- Drives the forearm roll of a robot through a toothed belt: HTD, 3 mm pitch, 6 mm wide.
- The driven pulley has 48 teeth and must turn 1.6 times slower than the motor. Its axis is 44 mm away. It has one rim, on the side away from the motor.
- Datum: motor mounting face, z along the shaft.
- Shaft: 8 mm, ending at z 19, with two flats 0.5 mm deep at 90° to each other and no key.
- The belt's middle runs at z 14.5. A fixed plate reaches up to z 4.
- Torque 0.32 N m continuous, 0.9 N m peak, both ways; 6000 rpm.
- It must come off the shaft for service.
- 600 a year.

The ratio fixes the teeth: 48 / 1.6 = 30, which gives a tip diameter of 27.9 mm. At peak the belt pulls with 0.9 / 0.0143 = 63 N.

At this volume I turn the blank from 7075-T6 bar and mill the 30 grooves. A light pulley adds little inertia at 6000 rpm.

The track is 7 mm wide for the 6 mm belt. One rim, 32.9 mm across, stands on the motor's side. The other pulley has its rim on the far side, so the pair keeps the belt on, and the belt slips on from the open end.

A hub of 18 mm diameter reaches back toward the plate and stops 0.5 mm short of it. Two M3 set screws at 90° go through it on to the shaft's flats. They sit beside the track, clear of the belt.

CAD program (FreeCAD, mm):

```python
"""J4 motor pulley."""

import math
import FreeCAD as App
import Part
from FreeCAD import Vector

TEETH, PITCH, BELT, BORE = 30, 3, 6, 8
HUB_D, HUB_LENGTH, SET_SCREW = 18, 6.5, 3
CORD, DEPTH, ROOT_R, TIP_R = 0.38, 1.3, 0.92, 0.3  # ISO 13050, H3M
FLANK = 7
RIM, RIM_T, GROOVE_STEP = 2.5, 1.5, 0.2
EDGE = 0.4
SET_SCREW_ANGLES = (0, 90)
ORIGIN = (0, 0)
AXIS = Vector(0, 0, 1)


def polar(centre, radius, angle):
    return centre[0] + radius * math.cos(math.radians(angle)), centre[1] + radius * math.sin(math.radians(angle))


def heading(a, b):
    return math.degrees(math.atan2(b[1] - a[1], b[0] - a[0]))


def turned(profile):
    """A body of revolution from (diameter, z) corners."""
    points = [Vector(d / 2, 0, z) for d, z in profile]
    return Part.Face(Part.makePolygon(points + points[:1])).revolve(Vector(), AXIS, 360)


def stepped(start, steps, way, edge):
    """Corners along a stepped face, outside (way 1) or inside (-1), with every exposed edge chamfered."""
    points, z = [], start
    for k, (d, end) in enumerate(steps):
        low, high = (not 0 <= j < len(steps) or way * (d - steps[j][0]) > 3 * edge for j in (k - 1, k + 1))
        points += [(d - 2 * way * edge, z), (d, z + edge)] if low else [(d, z)]
        points += [(d, end - edge), (d - 2 * way * edge, end)] if high else [(d, end)]
        z = end
    return points


half = (BELT + 1) / 2
tip = round(TEETH * PITCH / (2 * math.pi) - CORD, 2)


def pulley_blank():
    """The belt's middle lies at z = 0. The two pulleys of a belt have their rims on opposite sides."""
    start = -half - HUB_LENGTH
    outside = [(HUB_D, -half - RIM_T), (2 * (tip + RIM), -half), (2 * tip, half)]
    inside = [(BORE, half)]
    body = turned(stepped(start, outside, 1, EDGE) + stepped(start, inside, -1, EDGE)[::-1])

    set_screw_z = -half - (HUB_LENGTH + RIM_T) / 2
    depth = (HUB_D - BORE) / 2 + 2.4
    hole = Part.makeCylinder(SET_SCREW / 2, depth + 1, Vector(HUB_D / 2 - depth, 0, set_screw_z), Vector(1, 0, 0))
    for angle in SET_SCREW_ANGLES:
        body = body.cut(hole.rotated(Vector(), AXIS, angle))
    return body


def groove_outline(z):
    """One groove on x, open past the tips of the teeth."""
    centre = tip - DEPTH + ROOT_R, 0
    along, across = polar(ORIGIN, centre[0], -FLANK)
    flank = math.sqrt((tip - TIP_R)**2 - (across + ROOT_R + TIP_R)**2) - along
    foot = polar(centre, ROOT_R, 90 + FLANK)
    head = polar(foot, flank, FLANK)
    tip_centre = polar(head, TIP_R, 90 + FLANK)
    top_angle = heading(ORIGIN, tip_centre)
    top = polar(ORIGIN, tip, top_angle)
    tip_middle = polar(tip_centre, TIP_R, (top_angle + FLANK - 90) / 2)
    outer = top[0] + 1, top[1]

    def upper(p):
        return Vector(p[0], p[1], z)

    def lower(p):
        return Vector(p[0], -p[1], z)

    edges = [
        Part.LineSegment(upper(outer), upper(top)),
        Part.Arc(upper(top), upper(tip_middle), upper(head)),
        Part.LineSegment(upper(head), upper(foot)),
        Part.Arc(upper(foot), Vector(tip - DEPTH, 0, z), lower(foot)),
        Part.LineSegment(lower(foot), lower(head)),
        Part.Arc(lower(head), lower(tip_middle), lower(top)),
        Part.LineSegment(lower(top), lower(outer)),
        Part.LineSegment(lower(outer), upper(outer)),
    ]
    return Part.Face(Part.Wire([edge.toShape() for edge in edges]))


groove = groove_outline(GROOVE_STEP - half).extrude(Vector(0, 0, 2 * half))
grooves = [groove.rotated(Vector(), AXIS, (k + 0.5) * 360 / TEETH) for k in range(TEETH)]

result = pulley_blank().cut(grooves)
Part.show(result)
```
